- Gear case of a mill's rotary table, hung from a tilting arm at one side.
- Datum: table axis and the front plate's outer face; z toward the table, x toward the motor.
- Front plate: joint at z −12, spigot 109.7; M4 at x −66, −11 and 55, y ±67. It swings about a 4 mm pin at x −64 to set the gear mesh; an M4 set screw pushes it at x 0, z −16.5, from the arm's side.
- Wheel: 83 across, to z −38. Hollow shaft: 25 mm, seal 32 × 4.
- Worm axis: y 50, z −32. Bearing pair 28 × 16 from x 69 inward, clamped by a cap in the mouth of the same bore; needle cup 16 × 10 from x −52 outward; thread 25 across.
- Motor bracket at x 74: M4 on 24 × 27.
- Arm: face at y −102, M8 at x ±34, z −22 and −40; 5 mm dowel at x 0, z −31. Its 2 mm step meets the heel's front edge at z −12.
- M4 also for two cable clips on the back, at x 55, y 22.5 and x 25, y −60, and for a splash guard on the face at x 74, at y −74, −25 and 0, z −20 and −42.
- 250 N on the table along −z; own stage 60 N.
- Grease inside, mist outside. 200 a year.

Worm and wheel must keep their distance, and the table hangs 102 mm from its fixing, so case and heel are one block. I mill it from 6061-T6, 146 × 174 × 38 mm, since the tilting axis has to lift its mass.

The gear room is 110 mm wide and 27 mm deep, and leaves an 11 mm floor. A 38 mm boss on the floor gives the shaft seal its depth. The worm's bore steps from 28 mm at the bearings to 25.5 mm along the thread, with a shoulder between. The needle cup is pressed in from the far end. At the bearings 4 mm of wall remain behind and 8 mm outside.

The heel is solid, with 15 mm corner radii. The table's load makes 250 × 0.102 = 26 N m and the stage adds about 6 N m. With the joint tipping about its rear edge, each front M8 screw takes some 500 N.

A 4.5 mm hole through the heel leads a key to the mesh screw.

CAD program (build123d, mm):

```python
"""C housing. The C stage's gear case, with a heel that reaches to the arm."""

from math import radians, tan
from typing import NamedTuple
from build123d import *

A_TILT = 37
LEAD_IN = 0.5
DOWEL_GRIP = 0.02
CUP_GRIP = 0.04
SEAT = 2


class Guide(NamedTuple):
    w: float
    h: float
    length: float
    pitch: float
    first: float
    block_w: float
    block_l: float
    body_l: float
    block_h: float
    across: float
    along: float
    thread: float


Y_GUIDE = Guide(15, 10, 300, 40, 30, 32, 42.1, 26.7, 16, 25, 20, 4)  # MGN15C
SPINDLE_Y = 91
COLUMN_Y = 282
LIFT_BEARING = (12, 28, 8)
A_X, A_Z, C_DROP = -113, 190, 69  # C_DROP: from the A axis down to the C stage's face
STAGE_HALF, STAGE_T, PLATE_T, STAGE_FLOOR = 72, 50, 12, 11
C_REACH = 74
C_FAR = 72
C_HEEL_R = 15
PLATTER_TOP = 8
GEAR_ROOM_D = 110
GLAND_BOSS_D = 38
GLAND_BOSS_H = 6
PIVOT_X = -64
MESH_FLAT, MESH_Z, MESH_SCREW_L = 54, -16.5, 16  # a set screw pushes the front plate toward the worm, on a flat of its spigot
TUBE_SEAL = (25, 32, 4)
MODULE = 1.5
TEETH = 50
SHIFT = 1
WORM_PITCH_D = 22
WORM_OFFSET = (MODULE * (TEETH + 2 * SHIFT) + WORM_PITCH_D) / 2
WORM_Z = -32
BRACKET_L = 46
BRACKET_FOOT = 11
WORM_BEARING = LIFT_BEARING
WORM_CUP = (12, 16, 10)
WORM_ROOM = 25.5
WORM_HEAD_Z = 51
WORM_TAIL_Z = 172
WORM_SHOULDER, WORM_ROOM_END = WORM_HEAD_Z + 2 * WORM_BEARING[2], WORM_TAIL_Z - 2
ARM_T = 19
ARM_STEP = 2
UP = Rot(0, 0, 0)
DOWN = Rot(180, 0, 0)
RIGHT = Rot(0, 90, 0)
FRONT = Rot(90, 0, 0)


def frame(origin, x_dir, z_dir):
    return Location(Plane(origin, x_dir, z_dir))


def grid(xs, ys, zs, way=UP):
    """Places at all combinations of the coordinates, each facing the same way."""
    each = lambda v: v if isinstance(v, (tuple, list)) else (v,)
    return [Pos(x, y, z) * way for x in each(xs) for y in each(ys) for z in each(zs)]


def about(middle, span):
    return middle - span / 2, middle + span / 2


def placed(frames, places):
    return [f * p for f in frames for p in places]


A_BACK = COLUMN_Y + SEAT - Y_GUIDE.block_h
A_STAGE = frame((A_X, A_BACK - STAGE_T, A_Z), (-1, 0, 0), (0, -1, 0))
A_TABLE = A_STAGE * Rot(0, 0, A_TILT)
ARM = A_TABLE * Pos(0, 0, PLATTER_TOP)
C_OUT = A_BACK - STAGE_T - PLATTER_TOP - SPINDLE_Y  # from the A platter to the C axis
C_HEEL, C_SEAT = C_OUT - ARM_T + ARM_STEP, C_DROP + (PLATE_T + STAGE_T) / 2  # from the C axis to the arm, and along the arm to the heel's middle
C_STAGE = ARM * frame((C_DROP, 0, C_OUT), (0, -1, 0), (-1, 0, 0))
worm_side = lambda side: Rot(0, 0, 90 - 90 * side)  # turns +y toward a stage's worm


def worm_drive(reach, side):
    """The drive's frame in a stage whose worm lies on that side of its axis."""
    return frame((reach + BRACKET_L, side * WORM_OFFSET, WORM_Z), (0, 0, -side), (-1, 0, 0))


MESH_SCREW = Pos(0, -MESH_FLAT - MESH_SCREW_L, MESH_Z) * FRONT  # in a stage whose worm lies toward +y
C_CLIPS = [C_STAGE * Pos(55, 22.5, -STAGE_T) * DOWN, C_STAGE * Pos(25, -60, -STAGE_T) * Rot(0, 0, -90) * DOWN]
PITCH = {3: 0.5, 4: 0.7, 5: 0.8, 6: 1, 8: 1.25, 12: 1.5, 16: 1.5}
CLEARANCE = {3: 3.4, 4: 4.5, 5: 5.5, 6: 6.6, 8: 9}


class Screws(NamedTuple):
    """A pattern of screws. Each seat lies under a head; grip is what the shank passes, sink the counterbore's depth."""
    m: int
    length: float
    grip: float
    seats: list
    sink: float = 0
    standard: str = "ISO4762"

    def at(self, *frames):
        return self._replace(seats=placed(frames, self.seats))


def plate_screws(reach):
    return Screws(4, 16, 7.5, grid((reach - 19, -11, -66), about(0, 134), -4.5), 4.5)


BRACKET_SCREWS = Screws(4, 20, BRACKET_FOOT, grid(about(0, 24), about(0, 27), BRACKET_L - BRACKET_FOOT, DOWN))
C_PLATE_SCREWS = plate_screws(C_REACH)
C_HOUSING_SCREWS = Screws(8, 25, ARM_T - ARM_STEP - 8.5, grid(about(C_SEAT, 18), about(0, 68), 8.5, DOWN), 8.5)
CLIP_SCREWS = Screws(4, 8, 1.5, grid(0, 0, 1.5), 0, "ISO7380")
SMALL_DOWEL, LARGE_DOWEL = (4, 10), (5, 14)
C_DOWEL = Pos(C_SEAT, 0, ARM_T - ARM_STEP)
PIVOT_DOWEL = Pos(PIVOT_X, 0, -PLATE_T)


def turned(*outline):
    """A solid of revolution about z from its half outline (radius, z)."""
    return Solid.revolve(Face(Wire.make_polygon([(r, 0, z) for r, z in outline])), 360, Axis.Z)


def stepped(*steps, top=0, lead_in=0, point=False):
    """A hole from z = top downward, each step a diameter and the depth at which it ends; point: it ends in a 140 degree drill."""
    outline, z = [(0, top)], top
    for d, depth in steps:
        outline += [(d / 2 + lead_in, z), (d / 2, z - lead_in)] if lead_in and z == top else [(d / 2, z)]
        z = -depth
        outline.append((d / 2, z))
    return turned(*outline, (0, z - point * d / 2 * tan(radians(20))))


def tapped(m, depth, pitch=None, through=0):
    """A tapped hole; its drill goes two pitches further, or through."""
    pitch = pitch or PITCH[m]
    return stepped((m, depth), (m - pitch, through or depth + 2 * pitch), point=not through)


def cut(tool, places, piece=Location()):
    """Takes the tool out at each place; piece is where the piece at hand lies in the places' frame."""
    add([tool.moved(piece.inverse() * p) for p in places], mode=Mode.SUBTRACT)


def tap(screws, piece=Location(), through=0):
    """Tapped holes for a pattern of screws."""
    depth = round(screws.length - screws.grip + 1.5 * PITCH[screws.m] + 0.3, 1)
    cut(stepped((screws.m, through)) if through else tapped(screws.m, depth), [s * Pos(0, 0, -screws.grip) for s in screws.seats], piece)


def ream(dowel, places, piece=Location(), grip=0):
    """Blind holes under the places for half a dowel."""
    d, length = dowel
    cut(stepped((d - grip, length / 2 + 1), (d - 0.2, length / 2 + 2), point=True), places, piece)


def slab(xs, ys, zs, radius=0, along=Axis.Z, mode=Mode.ADD):
    """A box between pairs of coordinates, its edges along one axis rounded."""
    (x0, x1), (y0, y1), (z0, z1) = sorted(xs), sorted(ys), sorted(zs)
    box = Solid.make_box(x1 - x0, y1 - y0, z1 - z0, Plane((x0, y0, z0)))
    add(box.fillet(radius, box.edges().filter_by(along)) if radius else box, mode=mode)


def sleeve(bore, outside, z0, z1):
    return turned((bore / 2, z0), (outside / 2, z0), (outside / 2, z1), (bore / 2, z1))


def stage_features(reach, far, side, screws):
    """The gear room, the seal boss of the hollow hub, and the worm's bore with a short seat at each end.

    The room is packed with grease. Its joint face, the worm's cap and the set screw take liquid sealant, which is not drawn"""
    floor, drive, face = STAGE_FLOOR - STAGE_T, worm_drive(reach, side), BRACKET_L + reach + far
    cut(stepped((GEAR_ROOM_D, -floor - PLATE_T), lead_in=LEAD_IN), [Pos(0, 0, -PLATE_T)])
    add(sleeve(0, GLAND_BOSS_D, floor, floor + GLAND_BOSS_H))
    cut(stepped((TUBE_SEAL[1], TUBE_SEAL[2]), (TUBE_SEAL[0] + 1, STAGE_FLOOR + GLAND_BOSS_H), lead_in=LEAD_IN), [Pos(0, 0, floor + GLAND_BOSS_H)])
    cut(stepped((WORM_BEARING[1], WORM_SHOULDER), (WORM_ROOM, WORM_ROOM_END), top=-BRACKET_L, lead_in=LEAD_IN), [drive * DOWN * Rot(0, 0, 90)])
    cut(stepped((WORM_CUP[1] - CUP_GRIP, face - WORM_ROOM_END), lead_in=LEAD_IN), [drive * Pos(0, 0, face)])
    cut(stepped((4, MESH_SCREW_L + 1), top=STAGE_HALF + MESH_SCREW.position.Y), [worm_side(side) * MESH_SCREW])
    ream(SMALL_DOWEL, [PIVOT_DOWEL], grip=DOWEL_GRIP)
    tap(BRACKET_SCREWS.at(drive))
    tap(screws)


with BuildPart() as housing:
    slab((-C_FAR, C_REACH), (-C_HEEL, STAGE_HALF), (-STAGE_T, -PLATE_T))
    fillet(housing.edges().filter_by(Axis.Z).group_by(Axis.Y)[0], C_HEEL_R)
    stage_features(C_REACH, C_FAR, 1, C_PLATE_SCREWS)
    cut(stepped((CLEARANCE[4], C_HEEL - STAGE_HALF)), [Pos(0, -C_HEEL, MESH_Z) * FRONT])  # lets the set screw and its key through
    tap(C_HOUSING_SCREWS.at(ARM), C_STAGE)
    tap(CLIP_SCREWS.at(*C_CLIPS), C_STAGE)
    ream(LARGE_DOWEL, [ARM * C_DOWEL * DOWN], C_STAGE)
    cut(tapped(4, 8), grid(C_REACH, (-74, -25, 0), (-20, -42), RIGHT))  # for a splash guard

result = housing.part
```
